- Upper plate of a lamp cage: it guides sixteen UV-C lamps and carries the machine's head.
- Datum: centre, angles from +x.
- Lamps: on a hexagon of 231 mm corner radius, first corner at −19°, every 77 mm from the corners; the places at 0° and 180° stay free. Each guide bush needs a 26 mm hole in 5 mm thickness.
- Uprights: at 207 mm (0°, 180°) and 217 mm (92°, 272°), each with two M6 screws, one on its axis and one 50 mm inward.
- Six 8 mm rods at 211 mm, from 11° every 60°.
- Post: four M5 screws on a 62 mm circle; central M25 × 1.5 cable gland.
- Fan: 120 mm, centre 105 mm out at 135°, blowing down.
- Head shell: eight M4 screws at 270 mm, from 22.5° every 45°. Boards, radios, detectors, speaker, lamp retainers and the baffle under the fan: M3 screws.
- Earth: a lug on the upper face with one M4 screw, 138 mm out at 271.5°. The head shell is earthed through the plate at its eight screws. All nine places need bare metal.
- Load: 20 N·m from each upright.
- 150 a year.

This plate is mostly a hole pattern, so I laser cut it from 5 mm aluminium, tap it, then polish and anodise it for wiping. The anodic coat insulates, so nine lands of 12 mm on the upper face are masked and stay bare: round the earth screw and round the head shell's eight. The bushes fix the thickness, and 5 mm also gives the M3 and M4 screws enough thread without nuts.

The outline is an octagon, 526 mm across flats. It leaves about 11.5 mm of metal outside the head shell's screws.

Holes for the uprights' M6 screws are 7 mm and those for the rods 9 mm, which gives the welded cage some freedom when the plate is lowered on to it. When the push acts along their line, each upright's two screws, 50 mm apart, turn 20 N·m into a pair of 400 N forces.

The fan's grille is cut straight into the plate: four ring slots, 6 mm wide, between 12 mm spokes. They are too narrow for a finger and leave about 41 cm² open.

The part in CadQuery (millimetres):

```python
"""Top plate."""

from math import cos, radians
import cadquery as cq

CLEAR = {3: 3.4, 4: 4.5, 5: 5.5, 6: 6.6, 8: 9}  # ISO 273 medium
SQUARE = (0, 90, 180, 270)  # sides of the head with a motion detector
DIAGONAL = (45, 135, 225, 315)  # the sides between them
CONTROL_AT = 315
TOP_A = 263
PLATE_T = 5
VENT_W, VENT_SPOKE = 6, 12
FAN_HOLES = 105
FAN_RINGS = (17, 29, 41, 53)
HEAD_FAN_X = -105
EARTH_PLATE = (100, -95)
LAMP_HEX, HEX_TURN = 231, -19  # corner radius, and the angle of the first corner
GUIDE_D = 26
LEAF_SCREW = 47
FLANGE_PCD = 62
GLAND_THREAD = (25, 1.5)
TUBE_D = 25
FOOT_HOLES = 50
FOOT_BOLT_HOLE = 7
HANDLES_AT = (0, 92, 180, 272)  # two stand in lamp places, two midway between lamps
GUARD_HEX = 252
WIRE_D = 6
ROD_D, ROD_HOLE, SET_DOWN = 8, 9, 0.15
GUARD_A = GUARD_HEX * cos(radians(30))
ROD_R, UPRIGHT_A = (GUARD_A - (WIRE_D + d) / 2 + SET_DOWN for d in (ROD_D, TUBE_D))  # the cage's wire rings are welded round rods and uprights
HEAD_SCREW_R = 270
NICHE_HOLES = 24
NICHE_SCREW_R = 237
LOUVRE_AT = (78, 56)
BAFFLE_PCD = 140
SAFETY_SIZE, DOSE_SIZE = (140, 110), (120, 70)
BOARD_EDGE = 5
SAFETY_AT, DOSE_AT, RADIO_AT, RECEIVER_AT = (108, 0), (20, 110), (10, -115), (-68, 108)
RADIO_HOLES = 82
RECEIVER_HOLES = 68
SPEAKER_HOLES = 40
BRACKET_HOLE_IN = 17
BRACKET_R = 232


def pos(x, y=0):
    return cq.Location((x, y, 0))


def turn(angle):
    return cq.Location((0, 0, 0), (0, 0, 1), angle)


def pair(pitch):
    return [pos(-pitch / 2), pos(pitch / 2)]


def four(across, along=None):
    return [pos(i * across / 2, j * (along or across) / 2) for i in (-1, 1) for j in (-1, 1)]


def each(*levels):
    """Every place of the first level, followed by every place of the next."""
    places = [cq.Location()]
    for level in levels:
        places = [a * b for a in places for b in (level if isinstance(level, list) else [level])]
    return places


def board_holes(size):
    return four(*(side - 2 * BOARD_EDGE for side in size))


INSIDE = turn(CONTROL_AT)
SIDES = [turn(a) for a in SQUARE]
LAMP_SEATS = [(side, step) for side in range(6) for step in (1, 2, 3) if (side, step) not in ((0, 1), (3, 1))]
LAMPS = [turn(HEX_TURN + 60 * side) * pos(LAMP_HEX) * turn(120) * pos(step * LAMP_HEX / 3) for side, step in LAMP_SEATS]
LEAVES = [place * turn(-60 if step == 3 else 0) for place, (_, step) in zip(LAMPS, LAMP_SEATS)]
LEAF_SCREWS = each(LEAVES, pos(-LEAF_SCREW))
UPRIGHTS = [turn(a) * pos(UPRIGHT_A / cos(radians((a - HEX_TURN) % 60 - 30))) for a in HANDLES_AT]
FOOT_SCREWS = [cq.Location(), pos(-FOOT_HOLES)]
RODS = [turn(HEX_TURN + 30 + 60 * k) * pos(ROD_R) for k in range(6)]
FLANGE_SCREWS = each(SIDES, pos(FLANGE_PCD / 2))
HEAD_FAN = INSIDE * pos(HEAD_FAN_X)
BAFFLE_HOLES = [turn(a) * pos(BAFFLE_PCD / 2) for a in (60, 180, 300)]
PLATE_EARTH = INSIDE * pos(*EARTH_PLATE)
PILLARS = [turn(a + 22.5) * pos(HEAD_SCREW_R) for a in SQUARE + DIAGONAL]
NICHE_SCREWS = each(SIDES, pos(NICHE_SCREW_R) * turn(90), pair(NICHE_HOLES))
BOARDS = [INSIDE * pos(*SAFETY_AT) * turn(90), INSIDE * pos(*DOSE_AT)]
SPACERS = each(BOARDS[0], board_holes(SAFETY_SIZE)) + each(BOARDS[1], board_holes(DOSE_SIZE))
MODEM, DOOR_RECEIVER = INSIDE * pos(*RADIO_AT), INSIDE * pos(*RECEIVER_AT) * turn(270)
RADIO_SCREWS = each(MODEM, pair(RADIO_HOLES)) + each(DOOR_RECEIVER, pair(RECEIVER_HOLES))
BRACKET = pos(BRACKET_R, LOUVRE_AT[0])
BRACKET_SCREWS = each(BRACKET * pos(-BRACKET_HOLE_IN) * turn(90), pair(SPEAKER_HOLES))


def drill(plate, places, d):
    return plate.pushPoints([place.toTuple()[0] for place in places]).hole(d)


def grille(radii):
    """Ring slots, too narrow for a finger, between four spokes."""
    slots = cq.Workplane("XY")
    for i, r in enumerate(radii):
        ring = cq.Workplane("XY").circle(r + VENT_W / 2).circle(r - VENT_W / 2).extrude(PLATE_T)
        slots = slots.union(ring) if i else ring
    for angle in (45, 135):
        spoke = cq.Workplane("XY").box(3 * radii[-1], VENT_SPOKE, 4 * PLATE_T)
        slots = slots.cut(spoke.rotate((0, 0, 0), (0, 0, 1), angle))
    return slots


def lamp_plate(apothem, bush):
    """The outline, with the holes for lamps, uprights, rods and post."""
    plate = (
        cq.Workplane("XY", origin=(0, 0, PLATE_T))
        .polygon(8, 2 * apothem / cos(radians(22.5)))
        .extrude(-PLATE_T)
        .rotate((0, 0, 0), (0, 0, 1), 22.5)
        .edges("|Z")
        .fillet(6)
    )
    for places, d in ((LAMPS, bush), (each(UPRIGHTS, FOOT_SCREWS), FOOT_BOLT_HOLE), (RODS, ROD_HOLE), (FLANGE_SCREWS, CLEAR[5])):
        plate = drill(plate, places, d)
    return plate


plate = lamp_plate(TOP_A, GUIDE_D)
plate = plate.cut(cq.Workplane(obj=grille(FAN_RINGS).val().moved(HEAD_FAN)))
plate = drill(plate, [cq.Location()], GLAND_THREAD[0])
plate = drill(plate, [PLATE_EARTH, *PILLARS, *each(HEAD_FAN, four(FAN_HOLES))], 4)
plate = drill(plate, [*LEAF_SCREWS, *NICHE_SCREWS, *SPACERS, *RADIO_SCREWS, *BRACKET_SCREWS, *each(HEAD_FAN, BAFFLE_HOLES)], 3)

result = plate
```
